This part closes the window at the back of a robot's base and carries its electrical connectors. Fitters take it off, with everything on it, to change batteries.

Datum: the base's underside on its centre line; y sideways, z up.
- Window: y = ±37, z = 50 to 182, in a flat face. M4 threads at y = ±45, z = 43, 113 and 183. A 1 mm rubber gasket lies between.
- Outside: two upright connectors centred at y = ±21, z = 120. Each needs an opening of 23 x 73 and M3 fixings at ±8.75, ±43 from its centre.
- Inside: an earth bar, 70 x 8 where it meets the plate, on M3 screws at y = ±31.5, z = 66, and two board blocks on M3 screws at y = ±28.5, z = 173.
- Plugs are pushed in and pulled out by hand.
- The motors' 220 V comes in here, so the plate must be earthed; it gets its earth through the bar.
- IP40, indoors. 250 a year.

Everything here is flat, so I use one laser-cut plate. Steel S235, 3 mm thick, gives the twelve M3 screws a full diameter of thread, and no nuts can fall into the base when a connector is changed. Aluminium would be lighter, but its threads would wear sooner under repeated service.

The plate is 102 x 154 mm with 5 mm corners. That laps the window by 14 mm at each side, room for the screws and a continuous strip of gasket. Six screws hold it, with a pair at mid-height level with the connectors, where plugging pushes hardest. The two openings leave a 19 mm web between them and 18.5 mm outside each. The board blocks and earth bar hang on the same plate, so they come out with it. After tapping it is tumbled and painted, with the twelve threads plugged and the earth bar's seat, 70 x 8 mm on the inside, masked. Both must stay bare metal: the gasket parts the plate from the base, and paint under the bar could leave it without an earth.

CAD program (CadQuery, mm):

```python
"""Connector plate, drawn flat: x is the brief's y (sideways), y is its z (up from the base's underside), and z runs outward from the plate's inner face."""

import cadquery as cq

CLEAR = {2: 2.4, 2.5: 2.9, 3: 3.4, 4: 4.5, 5: 5.5, 6: 6.6, 8: 9}


def grid(us, vs, centre=(0, 0)):
    return [(centre[0] + u, centre[1] + v) for u in us for v in vs]


def frame(u0, u1, v0, v1, r, thick):
    """A plate with a rounded rectangle as its outline."""
    return (
        cq.Workplane("XY")
        .center((u0 + u1) / 2, (v0 + v1) / 2)
        .rect(u1 - u0, v1 - v0)
        .extrude(thick)
        .edges("|Z")
        .fillet(r)
    )


PANEL_T = 3
PANEL_SCREWS = grid((-45, 45), (43, 113, 183))
CONNECTORS = [(-21, 120), (21, 120)]  # size 16A bulkhead housings: fixing 17.5 x 86, cut-out 23 x 73
CONNECTOR_FIXING = grid((-8.75, 8.75), (-43, 43))
CONNECTOR_CUTOUT = (23, 73)
BOARD_SCREW_Z = 173
EARTH_BAR_Z = 66
EARTH_BAR_SCREWS = grid((-31.5, 31.5), (0,))
BOARD_HOLES = grid((18.5,), (-28.5, 28.5))

taps = (
    [(y + u, z + v) for y, z in CONNECTORS for u, v in CONNECTOR_FIXING]
    + [(y, BOARD_SCREW_Z) for _, y in BOARD_HOLES]
    + [(y, EARTH_BAR_Z) for y, _ in EARTH_BAR_SCREWS]
)

cutouts = (
    cq.Workplane("XY")
    .pushPoints(CONNECTORS)
    .rect(*CONNECTOR_CUTOUT)
    .extrude(PANEL_T)
    .edges("|Z")
    .fillet(2)
)

result = (
    frame(-51, 51, 36, 190, 5, PANEL_T)
    .cut(cutouts)
    .faces(">Z")
    .workplane(origin=(0, 0, PANEL_T))
    .pushPoints(PANEL_SCREWS)
    .hole(CLEAR[4])
    .pushPoints(taps)
    .hole(3)
)
```
